- Carries a track sprocket's shaft outside the hull, so that track pull stays off the reducer.
- All positions are along the shaft from the vehicle's centre plane, in mm.
- Reducer: face at 206.4, with a 62 recess 6 deep and four M8 threads on an 82 circle.
- Hull wall and side plate lie between, with a 62.4 hole; the plate's outer face is at 215.
- Two 6205 bearings, 52 outside, at 212 to 227 and 259 to 274, with a spacer between their outer rings.
- Seal 30 × 47 × 7 on the shaft's land, which runs from 274 to 288. The sprocket's hub starts at 288.
- The sprocket's hollow, 140 across, surrounds the outer end.
- Load: 3,000 N across the shaft at 315.
- Mud and water outside, grease inside.
- 40 a year.

Reducer, bearings and seal must share one axis, so pilot, bearing bore and seal bore are all turned in one chucking. I use 6061-T6 bar.

The 61.95 mm pilot starts at 201 and enters the reducer's recess by 5.4 mm. A flange 100 mm across and 10 mm thick sits on the side plate, with four 9 mm holes for screws into the reducer.

The 52 mm bore ends at 274, where the 47 mm seal bore leaves a shoulder for the outer bearing. A circlip groove at 212 holds the inner one. Circlip, spacer and shoulder fix both outer rings without a cover.

Outside the flange the tube is 64 mm over the 52 mm bore. The outer bearing presses there with 3,000 × 95.5 / 47 = 6,100 N. At the flange that gives 6,100 × 41.5 = 253 N m on 14,500 mm³, or 17 MPa. The housing ends at 285, 3 mm short of the turning hub.

The model, in FreeCAD:

```python
"""Shaft housing."""

import math
import FreeCAD as App
import Part
from FreeCAD import Vector


def sin(degrees):
    return math.sin(math.radians(degrees))


def cos(degrees):
    return math.cos(math.radians(degrees))


def around(circle, count, start=0):
    """Points of a bolt circle."""
    return [(circle / 2 * cos(start + 360 * k / count), circle / 2 * sin(start + 360 * k / count)) for k in range(count)]


CLEAR = {3: 3.4, 4: 4.5, 5: 5.5, 6: 6.6, 8: 9, 10: 11, 12: 13}  # ISO 273 clearance holes
LEAD = 0.5  # lead-in chamfer
SKIN = 2
TUB_X = 208
TUB_OUT = TUB_X + SKIN
PLATE_T = 5  # the side plates
PLATE_OUT = TUB_OUT + PLATE_T
DRIVE_BEARING = (25, 33.6, 52, 15)  # 6205
BEARING_X = (212, 259)
COLLAR_START = 274
HOUSING_START, HOUSING_END, HOUSING_PILOT, HOUSING_D, HOUSING_FLANGE, HOUSING_FLANGE_T = 201, 285, 62, 64, 100, 10
HOUSING_SCREWS = around(82, 4, 45)
BORE_GROOVE = 55
BORE_SLOT = 2.15
LIP_SEAL_D = 47


def half_section(*corners):
    """Half the section of a turned piece, from corners (diameter, z) or (diameter, z, chamfer)."""
    spots, points = [Vector(c[0] / 2, 0, c[1]) for c in corners], []
    for k, (spot, corner) in enumerate(zip(spots, corners)):
        neighbours = (spots[k - 1], spots[(k + 1) % len(spots)])
        points += [spot + (n - spot).normalize() * corner[2] for n in neighbours] if len(corner) > 2 else [spot]
    return Part.Face(Part.makePolygon(points + points[:1]))


THROUGH = 15  # a cut through one plate, each way

pilot, bore, clip, flange = HOUSING_PILOT - 0.05, DRIVE_BEARING[2], BEARING_X[0], PLATE_OUT + HOUSING_FLANGE_T
section = half_section((bore, HOUSING_START, 1), (pilot, HOUSING_START, LEAD), (pilot, PLATE_OUT), (HOUSING_FLANGE, PLATE_OUT, LEAD), (HOUSING_FLANGE, flange, LEAD), (HOUSING_D, flange),
                       (HOUSING_D, HOUSING_END, 1), (LIP_SEAL_D, HOUSING_END, 1), (LIP_SEAL_D, COLLAR_START), (bore, COLLAR_START),
                       (bore, clip), (BORE_GROOVE, clip), (BORE_GROOVE, clip - BORE_SLOT), (bore, clip - BORE_SLOT))
housing = section.revolve(Vector(0, 0, 0), Vector(0, 0, 1), 360)
housing = housing.cut([Part.makeCylinder(CLEAR[8] / 2, 2 * THROUGH, Vector(x, y, PLATE_OUT - THROUGH)) for x, y in HOUSING_SCREWS])

result = housing
Part.show(result)
```
